Behind the body of an electric slide, this part holds the ball screw's bearings and encloses the motor coupling. Millimetres from the screw's axis and the body's rear face.

- Body: seat 30 across, 28.5 deep; M4 threads at ±15.5 both ways.
- Two bearings, 22 across, from 21.5 to 7.5 inside the body. A ring threaded M24 x 1, 6 long, clamps them from the front.
- Locknut with a set screw 2.75 inside, tightened before the unit enters the body.
- Coupling 20 across, 0.5 to 25.5 behind the face. Its clamp screws, at 4.5 and 21.5, lie 6.25 off the axis and need a key from outside.
- Motor adapter at 33: spigot 23.98 x 2; M3 screws at ±9.2 across, ±16.5 up and down.
- A moving rail, 9 wide, passes 21 above the axis to 23 behind the face, and may droop 0.5.
- Machine plate 21.5 below.
- Thrust 720 N both ways; 600 a year.

Bearings, body and motor must share one axis. I turn the part from 6061-T6 bar, with the 22 mm bearing seat and the 29.98 pilot in one chucking, and then mill it 41 square.

The spigot reaches 27.5 into the body. Only its last 10 mm fit the seat; the rest is relieved to 29.5 and slides in freely. Inside, the M24 x 1 thread comes first, then the bearings, then a shoulder with a 19 mm bore. Rearward thrust lands on that shoulder, on about 76 mm², so 720 N makes 9.5 MPa. Four long M4 screws pass it on to the body at 20 MPa.

The room behind is 24 across, and its end takes the adapter's spigot. Holes of 4 mm, 4.25 off the axis, meet the clamp screws when the coupling is turned by 7° from square, one way for the front screw and the other way for the rear one. The upper of the two rear holes meets neither, and can be left out. A 3 mm hole through the spigot reaches the locknut's set screw. A relief 12 wide, 25 long and 1 deep gives the rail 1.5 mm of air.

The part in FreeCAD (millimetres):

```python
"""Coupling housing."""

import FreeCAD as App
import Part
from FreeCAD import Vector

STROKE = 100
OVERTRAVEL = 2.5  # to the bumper at each end
WIDTH = 41
CORNER_R = 4
EDGE = 0.3  # broken edges
LEAD_IN = 0.5  # chamfer of seats and spigots
PILOT_PLAY = 0.02  # off each spigot
PITCH = {2: 0.4, 2.5: 0.45, 3: 0.5, 4: 0.7, 5: 0.8}
TAP_DRILL = {3: 2.5, 4: 3.3, 5: 4.2}
CLEARANCE = {2.5: 2.9, 3: 3.4, 4: 4.5}
COUNTERBORE = {2.5: 4.8, 3: 6, 4: 7.5}
MOUTH = 0.2  # chamfer of tapped and reamed holes
RUN_OUT = 3  # pitches of drilled hole under a blind thread
BODY_X, BODY_L, BODY_TOP = 20, 181, 21
RELIEF_W = 12
RELIEF_DEPTH = 1.5
REAR_SEAT_D = 30
HOUSING_SCREW_AT = 15.5
HOUSING_SCREWS = [(s * HOUSING_SCREW_AT, t * HOUSING_SCREW_AT) for s, t in ((-1, -1), (1, -1), (1, 1), (-1, 1))]
CAP_T = 2.5
GLAND_WALL = 2
WIPER_L = 3
BUSH_L = 10
BUMPER_L = 3
BUMPER_SINK = 1.5
BUMPER_GIVE = BUMPER_L - BUMPER_SINK  # until metal meets; a knock at full speed and thrust takes 1.3 at most
CAP_X = BODY_X - CAP_T
WIPER_X = CAP_X + GLAND_WALL
BUSH_X = WIPER_X + WIPER_L
FRONT_BUMPER_X = BUSH_X + BUSH_L
RELIEF_L = 2
CARRIER_L = 17
NUT_L = 22
NUT_NOSE = 7.5
CARRIER_X = FRONT_BUMPER_X + BUMPER_L + STROKE + OVERTRAVEL
NUT_X = CARRIER_X + CARRIER_L - NUT_NOSE
BEARING_D = 22
BEARING_W = 7
RETAINER_THREAD = 24
RETAINER_L = 6
SPACER_L = 2
LOCKNUT_L = 5.5
REAR_BUMPER_X = NUT_X + NUT_L + OVERTRAVEL
RETAINER_X = REAR_BUMPER_X + BUMPER_GIVE
BEARING_X = RETAINER_X + RETAINER_L
SPACER_X = BEARING_X + 2 * BEARING_W
LOCKNUT_X = SPACER_X + SPACER_L
HOUSING_X, HOUSING_L = BODY_X + BODY_L, 33
KEY_HOLE_D, KEY_HOLE_X, KEY_HOLE_OFFSET = 4, 21.5, 4.25  # for the key of the coupling's clamp
SPIGOT_L = HOUSING_X - RETAINER_X
SPIGOT_PILOT_L, SPIGOT_RAMP, SPIGOT_RELIEF_D = 10, 1, 29.5
ABUTMENT_D, ABUTMENT_L, CAVITY_D = 19, 2, 24
HOUSING_SCREW_SINK = 5.5
RAIL_RELIEF_L, RAIL_RELIEF_R = 25, 3.5  # the body's relief runs on under the rail's end, which droops with load and warmth
SET_SCREW_HOLE_D, SET_SCREW_HOLE_X = 3, LOCKNUT_X + LOCKNUT_L / 2 - HOUSING_X  # reaches the locknut's set screw
ADAPTER_SCREW_Y = 9.2
ADAPTER_SCREW_Z = 16.5
ADAPTER_THREAD_DEPTH = 7.5
ADAPTER_SCREWS = [(s * ADAPTER_SCREW_Y, t * ADAPTER_SCREW_Z) for s, t in ((-1, -1), (1, -1), (1, 1), (-1, 1))]
COUPLING_L = 25
HUB_L = 8
COUPLING_X = HOUSING_X + KEY_HOLE_X + HUB_L / 2 - COUPLING_L
FRONT_KEY_HOLE_X = COUPLING_X + HUB_L / 2 - HOUSING_X  # in the housing's underside


def half_section(*points):
    """The half section of a round piece, from its corners (x, diameter)."""
    corners = [Vector(x, d / 2, 0) for x, d in points]
    return Part.Face(Part.makePolygon(corners + corners[:1]))


def turned(section):
    return section.revolve(Vector(0, 0, 0), Vector(1, 0, 0), 360)


def drilled_depth(size, depth):
    return depth + RUN_OUT * PITCH[size]


def chamfered_hole(at, into, d, depth, mouth=MOUTH):
    drill = Part.makeCylinder(d / 2, depth, at, into)
    return drill.fuse(Part.makeCone(d / 2 + mouth, d / 2, mouth, at, into))


def tapped_hole(at, into, size, depth):
    drill = Part.makeCylinder(TAP_DRILL[size] / 2, drilled_depth(size, depth), at, into)
    return chamfered_hole(at, into, size, depth).fuse(drill)


def counterbored_hole(at, into, size, sink, depth):
    drill = Part.makeCylinder(CLEARANCE[size] / 2, depth, at, into)
    return drill.fuse(Part.makeCylinder(COUNTERBORE[size] / 2, sink, at, into))


pilot_d, nose = REAR_SEAT_D - PILOT_PLAY, -SPIGOT_L
relief_end, seat_end = nose + RETAINER_L + LEAD_IN, SPACER_X - HOUSING_X

housing = Part.makeBox(HOUSING_L, WIDTH, WIDTH, Vector(0, -WIDTH / 2, -WIDTH / 2))
housing = housing.makeFillet(CORNER_R, [e for e in housing.Edges if abs(e.CenterOfMass.x - HOUSING_L / 2) < 0.01])
housing = housing.makeChamfer(MOUTH, [e for e in housing.Edges if e.CenterOfMass.x > HOUSING_L - 0.01])

spigot = turned(half_section(
    (nose, 0), (nose, SPIGOT_RELIEF_D - 2 * LEAD_IN), (nose + LEAD_IN, SPIGOT_RELIEF_D),
    (-SPIGOT_PILOT_L - SPIGOT_RAMP, SPIGOT_RELIEF_D), (-SPIGOT_PILOT_L, pilot_d), (0, pilot_d), (0, 0)))
housing = housing.fuse(spigot).removeSplitter()

bore = turned(half_section(
    (nose, 0), (nose, RETAINER_THREAD + 2 * MOUTH), (nose + MOUTH, RETAINER_THREAD),
    (relief_end - RELIEF_L, RETAINER_THREAD), (relief_end - RELIEF_L, RETAINER_THREAD + 2 * MOUTH),
    (relief_end, RETAINER_THREAD + 2 * MOUTH), (relief_end, BEARING_D + 2 * EDGE), (relief_end + EDGE, BEARING_D),
    (seat_end, BEARING_D), (seat_end, ABUTMENT_D), (seat_end + ABUTMENT_L, ABUTMENT_D), (seat_end + ABUTMENT_L, CAVITY_D),
    (HOUSING_L - LEAD_IN, CAVITY_D), (HOUSING_L, CAVITY_D + 2 * LEAD_IN), (HOUSING_L, 0)))
housing = housing.cut(bore)

relief = Part.makeBox(2 * RAIL_RELIEF_L, RELIEF_W, RELIEF_DEPTH,
                      Vector(-RAIL_RELIEF_L, -RELIEF_W / 2, BODY_TOP - RELIEF_DEPTH))
relief = relief.makeFillet(RAIL_RELIEF_R, [e for e in relief.Edges
                                           if abs(e.CenterOfMass.z - (BODY_TOP - RELIEF_DEPTH / 2)) < 0.01])
housing = housing.cut(relief)

forward, inward, up = Vector(-1, 0, 0), Vector(0, 1, 0), Vector(0, 0, 1)
holes = [counterbored_hole(Vector(HOUSING_L, y, z), forward, 4, HOUSING_SCREW_SINK, HOUSING_L) for y, z in HOUSING_SCREWS]
holes += [tapped_hole(Vector(HOUSING_L, y, z), forward, 3, ADAPTER_THREAD_DEPTH) for y, z in ADAPTER_SCREWS]
holes += [chamfered_hole(Vector(KEY_HOLE_X, -WIDTH / 2, z), inward, KEY_HOLE_D, WIDTH / 2, EDGE)
          for z in (-KEY_HOLE_OFFSET, KEY_HOLE_OFFSET)]
holes.append(chamfered_hole(Vector(FRONT_KEY_HOLE_X, -KEY_HOLE_OFFSET, -WIDTH / 2), up, KEY_HOLE_D, WIDTH / 2, EDGE))
holes.append(Part.makeCylinder(SET_SCREW_HOLE_D / 2, WIDTH / 2, Vector(SET_SCREW_HOLE_X, 0, -WIDTH / 2), up))
for hole in holes:
    housing = housing.cut(hole)

result = housing.removeSplitter()
Part.show(result)
```
